Behind the four 400 V outlets of a generator set, their terminals need an enclosure that nobody can open without a tool but an electrician can wire from the rear. It joins the back of the outlets' steel tray, 161 × 622 mm over bends of 4 mm radius; from the middle of that back the outlets lie at heights of 222, 89, −50 and −221 mm, and their bodies, up to 84 mm across, stand out as much as 41 mm. Level with them, feeder cables arrive from one side through glands M20, M25, M32 and M40, whose largest locknut measures 58 mm over its corners, and a 16 mm² earth lead is bolted with M6 on that same side at −280 mm; the place is a warm engine room, and 300 are wanted a year.

The enclosure must fit the tray, hold four glands and leave room to bend the feeders' cores. It is a deep tray of 2 mm DC01, laser cut, folded and tapped, then welded on and powder coated.

Its 153 × 614 mm is exactly the flat between the tray's bends, so the edges land on flat sheet and a 4 mm step remains for the weld.

The depth is 135 mm. The gland holes lie 37 mm from the rear face, which leaves 6 mm between the largest locknut and the sheet. The longest outlet body ends 94 mm from that face, so the cores have 57 mm to turn from gland to terminal. Each gland hole is 0.3 mm over its thread.

The rear has a window of 109 × 564 mm for wiring. The strips beside it carry six M4 threads for a screwed lid. An 8.7 mm hole takes the press-in nut of the earth lead.

CAD program (build123d, mm):

```python
"""Socket back box. The origin is the middle of its back; y points toward the sockets"""

from itertools import pairwise
from build123d import *

def both(half, middle=0):
    return middle - half, middle + half


def row(count, pitch, middle=0):
    return [middle + (k - (count - 1) / 2) * pitch for k in range(count)]


def grid(us, vs):
    return [(u, v) for u in us for v in vs]


SHEET = 2  # canopy and cabinet sheet, bent to an inside radius of one thickness
BEND = 2 * SHEET  # outside radius of such a bend
THROUGH = both(SHEET + 1)  # a cut through one sheet
CLINCH = {4: (5.4, 7.9, 2), 6: (8.7, 11, 4), 8: (10.5, 12.7, 5.5), 10: (14, 17.4, 7.5)}  # hole, body, height
GLAND_PLAY = 0.3
SOCKET_BOX_Z = 938
SOCKETS = {16: (1160, 82, 54, 76, 56.1, 48.8, 26.5, 5, 37), 32: (1027, 94, 64, 84, 63.4, 55.6, 30.3, 6, 45),
           63: (888, 104, 92, 106, 69.5, 61.5, 36.5, 8, 67), 125: (717, 120, 100, 116, 81.5, 72.5, 42.5, 10, 71)}
BACK_BOX, BACK_BOX_GLAND_Y, BACK_LID_SCREWS = (153, 614, 135), 37, grid(both(63), row(3, 270))  # over the terminals
SOCKET_GLANDS, BACK_BOX_BOND_AT = {16: 20, 32: 25, 63: 32, 125: 40}, (70, -280)
WAY = {"x": (1, 0, 0), "y": (0, 1, 0), "z": (0, 0, 1), "-x": (-1, 0, 0), "-y": (0, -1, 0), "-z": (0, 0, -1)}


def outline(*corners):
    """A face through corners (u, v), rounded where a corner is (u, v, radius)."""
    turn = sum(a[0] * b[1] - a[1] * b[0] for a, b in pairwise([*corners, corners[0]]))
    with BuildSketch() as face:
        Polygon(*[c[:2] for c in corners[::1 if turn > 0 else -1]], align=None)
        for u, v, radius in (c for c in corners if len(c) == 3):
            fillet(face.vertices().sort_by_distance((u, v, 0))[0], radius)
    return face.sketch


def folded(*corners, t=SHEET, r=None):
    """Bent sheet seen on edge: one face runs through the corners and the metal lies to its left. r, or a corner's third number, is the inside radius."""
    points = [Vector(*c[:2]) for c in corners]
    lefts = [(b - a).normalized().rotate(Axis.Z, 90) for a, b in pairwise(points)]
    face, back = [], []
    for corner, point, before, after in zip(corners, points, [lefts[0], *lefts], [*lefts, lefts[-1]]):
        inner = point + (before + after) * (t / (1 + before.dot(after)))
        radius, turn = corner[2] if len(corner) == 3 else r or t, before.cross(after).Z
        radii = [(), ()] if abs(turn) < 1e-6 else [(radius + t,), (radius,)][::1 if turn > 0 else -1]
        face.append((point.X, point.Y, *radii[0]))
        back.append((inner.X, inner.Y, *radii[1]))
    return outline(*face, *reversed(back))


def circles(d, *centres, bore=0):
    with BuildSketch() as face:
        with Locations(*(centres or [(0, 0)])):
            Circle(d / 2)
            if bore:
                Circle(bore / 2, mode=Mode.SUBTRACT)
    return face.sketch


def rectangles(wide, high, *centres, r=0):
    with BuildSketch() as face:
        with Locations(*(centres or [(0, 0)])):
            if r:
                RectangleRounded(wide, high, r)
            else:
                Rectangle(wide, high)
    return face.sketch


def prism(axis, span, sketch, mode=Mode.ADD):
    """Extrudes a sketch along an axis, between two coordinates."""
    start, end = sorted(span)
    plane = {"x": Plane.YZ.offset(start), "y": Plane.XZ.offset(-start), "z": Plane.XY.offset(start)}[axis]
    extrude(plane * sketch, amount=end - start, dir=WAY[axis], mode=mode)


def cut(axis, span, sketch):
    prism(axis, span, sketch, Mode.SUBTRACT)


def tray(wide, zs, deep):
    """A face with all four edges folded back."""
    half, (low, high) = wide / 2, zs
    prism("z", (low + BEND, high - BEND), folded((-half, deep), (-half, 0), (half, 0), (half, deep)))
    prism("x", both(half - BEND), folded((deep, high), (0, high), (0, low), (deep, low)))


wide, high, deep = BACK_BOX
with BuildPart() as part:
    tray(wide, both(high / 2), deep)
    cut("y", THROUGH, rectangles(wide - 44, high - 50, r=8))
    cut("y", THROUGH, circles(4, *BACK_LID_SCREWS))  # tapped M4
    cut("x", (0, wide), circles(CLINCH[6][0], BACK_BOX_BOND_AT))
    for amps, size in SOCKET_GLANDS.items():
        cut("x", (0, wide), circles(size + GLAND_PLAY, (BACK_BOX_GLAND_Y, SOCKETS[amps][0] - SOCKET_BOX_Z)))

result = part.part
```
